Between a small motor and its planetary gearbox goes one plate that centres both and closes the gearbox's rear; 100,000 are needed a year. From the motor's front face as datum, the motor offers a boss 13 mm across and 4 high, with a 0.6 mm radius at its root, and two M3 threads 25 mm apart, for M3 x 5 screws with heads 5.6 across and 2.4 high that may enter it by 4 mm at most. The ring gear, 36 mm across, seats at 5.5 with a recess 25 mm wide and 1 deep, in which a 0.3 mm washer must stay trapped, and four M2.5 screws on a 15.1 mm radius, 45° from the motor's screws, come through the ring to within 1.5 mm of the datum, each pulling 1,300 N.

The plate needs wells, threads and two accurate centrings, so it is die-cast in zinc, with the seats then turned and the threads cut.

The bore is 13.1 mm for the motor's boss. On the other side a 24.92 mm spigot enters the ring's recess with 0.08 mm of play. It is 0.6 mm high, which leaves 0.4 mm for the 0.3 mm washer.

The motor screws stand in 6.2 mm wells on a 2.5 mm floor. They enter the motor by 2.5 mm, and their heads finish 0.6 mm below the ring's seat.

The tie screws have 4 mm of engagement in the four M2.5 threads, or 1.6 diameters.

Two pockets, 2.5 mm deep, are cored from the motor side to avoid thick lumps. They leave walls of about 2 mm at the rim and round the bore, with 2° of draft.

CAD program (FreeCAD, mm):

```python
"""Motor flange."""

import FreeCAD as App
import Part
from FreeCAD import Vector
import math

BOSS_D = 13
BOSS_ROOT = 0.6
MOTOR_SCREW_SPAN = 25
DRAFT = 2
BOX_D = 36
FLANGE_T = 5.5
EDGE = 0.3
SPIGOT_D = 25
SPIGOT_H = 0.6
SLIP, CAST_WALL = 0.08, 2  # play of the spigot in the ring's recess; wall of the casting
HEAD_BORE, HEAD_FLOOR, MOTOR_SCREW_HOLE = 6.2, 2.5, 3.4
TIE_R, TIE_ANGLE, TIES = 15.1, 45, 4
TIE_D = 2.5
SPIGOT_FIT_D = SPIGOT_D - SLIP
BOSS_FIT_D = BOSS_D + 0.1


def polar(r, degrees):
    return r * math.cos(math.radians(degrees)), r * math.sin(math.radians(degrees))


TIE_PLACES = [polar(TIE_R, TIE_ANGLE + k * 360 / TIES) for k in range(TIES)]
MOTOR_SCREW_PLACES = [(side * MOTOR_SCREW_SPAN / 2, 0) for side in (1, -1)]


def turned(points):
    """A solid of revolution about z from (radius, z) corners."""
    corners = [Vector(r, 0, z) for r, z in points]
    section = Part.Face(Part.makePolygon(corners + corners[:1]))
    return section.revolve(Vector(0, 0, 0), Vector(0, 0, 1), 360)


def toward(start, target, distance):
    return start + (target - start).normalize() * distance


def flipped(point):
    return None if point is None else Vector(-point.x, point.y, point.z)


def side_edge(start, end, centre):
    """An arc about centre, the short way round, or a line if there is no centre."""
    if centre is None:
        return Part.makeLine(start, end)
    middle = toward(centre, (start + end) * 0.5, (start - centre).Length)
    return Part.Arc(start, middle, end).toShape()


def pocket_outline(z, inset):
    """The outline of the pocket on the +y side at height z, with rounded corners, moved inward by inset."""
    outer, inner = BOX_D / 2 - CAST_WALL, BOSS_D / 2 + CAST_WALL
    rib, tie, rounding = HEAD_BORE / 2 + CAST_WALL, TIE_D + 0.6, 0.8

    # centres of the corner roundings on the +x side
    y, reach = rib + rounding, outer - rounding
    spread = math.degrees(math.acos((TIE_R**2 + reach**2 - (tie + rounding)**2) / (2 * TIE_R * reach)))
    axis = Vector(0, 0, z)
    post = Vector(*TIE_PLACES[0], z)
    a = Vector(math.sqrt((inner + rounding)**2 - y**2), y, z)
    b = Vector(math.sqrt(reach**2 - y**2), y, z)
    c = Vector(*polar(reach, TIE_ANGLE - spread), z)
    d = Vector(*polar(reach, TIE_ANGLE + spread), z)

    # the points where the sides meet the roundings, and the centre of each side between them
    points = [
        toward(axis, a, inner + inset),
        Vector(a.x, rib + inset, z),
        Vector(b.x, rib + inset, z),
        toward(axis, b, outer - inset),
        toward(axis, c, outer - inset),
        toward(post, c, tie + inset),
        toward(post, d, tie + inset),
        toward(axis, d, outer - inset),
    ]
    centres = [a, None, b, axis, c, post, d]
    points += [flipped(p) for p in reversed(points)]
    centres += [axis] + [flipped(p) for p in reversed(centres)] + [axis]
    return Part.Wire([side_edge(*side) for side in zip(points, points[1:] + points[:1], centres)])


def motor_flange_cores():
    """What the die leaves hollow: two pockets toward the motor, and the seats of the motor's screws."""
    slope, bore, hole = math.tan(math.radians(DRAFT)), HEAD_BORE / 2, MOTOR_SCREW_HOLE / 2
    pocket = Part.makeLoft([pocket_outline(-1, 0), pocket_outline(HEAD_FLOOR, (1 + HEAD_FLOOR) * slope)], True, True)
    pocket = pocket.makeFillet(0.4, [e for e in pocket.Edges if e.CenterOfMass.z > HEAD_FLOOR - 0.01])
    seat = turned([(0, -1), (hole + 4 * slope, -1), (hole, HEAD_FLOOR), (bore, HEAD_FLOOR), (bore + 5 * slope, HEAD_FLOOR + 5), (0, HEAD_FLOOR + 5)])
    cores = [pocket, pocket.rotated(Vector(0, 0, 0), Vector(0, 0, 1), 180)]
    cores += [seat.translated(Vector(x, y, 0)) for x, y in MOTOR_SCREW_PLACES]
    return cores


bore, r, spigot, top = BOSS_FIT_D / 2, BOX_D / 2, SPIGOT_FIT_D / 2, FLANGE_T + SPIGOT_H
flange = turned([(bore + BOSS_ROOT, 0), (r - EDGE, 0), (r, EDGE), (r, FLANGE_T), (spigot, FLANGE_T), (spigot, top), (bore, top), (bore, BOSS_ROOT)])
for core in motor_flange_cores():
    flange = flange.cut(core)
for x, y in TIE_PLACES:
    flange = flange.cut(Part.makeCylinder(TIE_D / 2, top + 2, Vector(x, y, -1)))

result = flange
Part.show(result)
```
